- Keeps two ferrite blocks in place on the inside of a steel yoke, so that a knock can't shift them. They cling to the yoke by their own pull.
- Datum: the pole's centre on the yoke's inner face; x towards the yoke's closed end, y up.
- Blocks: each 100 mm along x, 115 mm high and 28.5 mm thick, one above the other, 3.2 kg together. They are slid in flat from the yoke's open mouth, at x = -53.
- Yoke: mild steel. Its end wall stands at x = 61.6, with an inside bend of 7.5 mm radius.
- Threaded blocks on the pump slide past above and below when the yoke goes on; the nearest face is at y = -126.5.
- A 0.46 mm cover goes over the magnets, with four M3 x 4 screws at x = ±35, y = ±120.8. Its lip folds down over the blocks' side at the yoke's mouth.
- In air, baked at 350 °C.
- 2000 a year.

Ferrite blocks on steel are hard to lift but easy to slide, so the frame is open on the side they come from, and the cover's lip stops them there. It is a C cut by laser from 4.76 mm 304L plate. Mild steel against the magnets' edges would draw flux away from the gap; 304L hardly does.

The opening is 100.6 mm wide and 230.6 mm high, 0.6 mm more than the pair of blocks. The closed side is only 4 mm wide because the yoke's bend starts to rise there, at 61.6 - 7.5 = 54.1 mm.

The upper and lower rails are 9.5 mm wide and tapped M3 for the cover. The screws engage 4 - 0.46 = 3.5 mm, about seven threads, within the plate's thickness.

The frame is welded to the yoke in four notches, 12 mm long and 4 mm deep, in the rails' outer edges. The beads stay inside the outline, which matters because the pump's threaded blocks pass only 1.7 mm away. The remaining 5.5 mm of rail keeps them off the magnets.

CAD program (CadQuery, mm):

```python
"""Magnet frame."""

import cadquery as cq

PLATE_T = 4.76  # thickness of the frame's plate
M3 = 3
MAGNET_W = 100
MAGNET_H = 115
FRAME_W, FRAME_RAIL, FRAME_PLAY = 4, 9.5, 0.6
POLE_W, POLE_H = MAGNET_W + FRAME_PLAY, 2 * MAGNET_H + FRAME_PLAY
STITCH_L, STITCH_DEPTH, STITCH_PITCH = 12, 4, 36  # notches that hold the frame's welds, clear of magnets and bosses
CAGE_PITCH = 70
CAGE_HOLE = 5.5

pole = cq.Workplane("XY").rect(POLE_W, POLE_H).extrude(PLATE_T)

stitches = (
    cq.Workplane("XY")
    .rarray(STITCH_PITCH, POLE_H + 2 * FRAME_RAIL, 2, 2)
    .rect(STITCH_L, 2 * STITCH_DEPTH)
    .extrude(PLATE_T)
)

cage_holes = (
    cq.Workplane("XY")
    .rarray(CAGE_PITCH, POLE_H + 2 * CAGE_HOLE, 2, 2)
    .circle(M3 / 2)
    .extrude(PLATE_T)
)

frame = (
    cq.Workplane("XY")
    .center(FRAME_W / 2, 0)
    .rect(POLE_W + FRAME_W, POLE_H + 2 * FRAME_RAIL)
    .extrude(PLATE_T)
    .edges("|Z")
    .fillet(2)
    .cut(pole)
    .cut(stitches)
    .cut(cage_holes)
)

result = frame
```
